Job: tie the top of an upright wheel plate back to the vehicle's tub, and carry the foot of a stay.

Heights are from the ground, x from the centreline. The plate is 184 mm wide, spans x 250 to 258, and ends at a height of 308 mm. The tub's wall is 2.5 mm aluminium with its outer face at x 215, upright from 300 to 378 mm. The stay is an aluminium tube, 20 mm outside and 14 mm inside, upright at x 244 and 62 mm ahead of the axle. It is closed at its upper end by the tub. It stands ahead of the axle on both sides of the vehicle, and I want one part number for left and right.

On rough ground a wheel carries 981 N, which pushes the plate's top inwards with 620 N, and a sideways skid adds 590 N; the stay takes upright load. The place is wet and muddy. We need 240 a year.

Two loads meet here: 1,210 N pushing inwards and the stay standing on top. A flat plate does both. It is 43 mm deep, from the tub's wall at x 215 to the outer face of the wheel plate at x 258, so it covers the plate's top edge. It is as wide as the wheel plate, 184 mm.

I take 6 mm 5052, laser cut, welded and powder coated. The push alone gives 1,210/(184 × 6) = 1.1 MPa. The thickness is for the stay, whose ring stands mostly beside the wheel plate and would dent a thin sheet.

The stay is closed above, so welding it down would trap hot air. A 6 mm hole under its bore lets the air out, and later any water. There are two such holes, 62 mm to either side of the middle. Turned half round, the same piece then serves the other side of the vehicle.

CAD program (build123d, mm):

```python
"""Ledge, as it lies on the left side. The origin is the middle of its underside: 308 mm above the ground, 236.5 mm from the
centreline and in line with the axle. +x points outwards, -y ahead."""

from build123d import *

SIDES = (-1, 1)  # the two ways from the middle, along y
UP = (Align.CENTER, Align.CENTER, Align.MIN)
TUB_X = 215
MOUNT_X = 258
WHEEL_PLATE_W = 184
LEDGE_T = 6
STAY_X = 244
STAY_Y = -62


def pierce(places, d, reach=4):
    """Holes through a sheet."""
    with Locations(*places):
        Hole(d / 2, reach)


with BuildPart() as ledge:
    Box(MOUNT_X - TUB_X, WHEEL_PLATE_W, LEDGE_T, align=UP)
    pierce([Pos(STAY_X - (MOUNT_X + TUB_X) / 2, side * STAY_Y) for side in SIDES], 6, LEDGE_T)  # vent for the stay

result = ledge.part
```
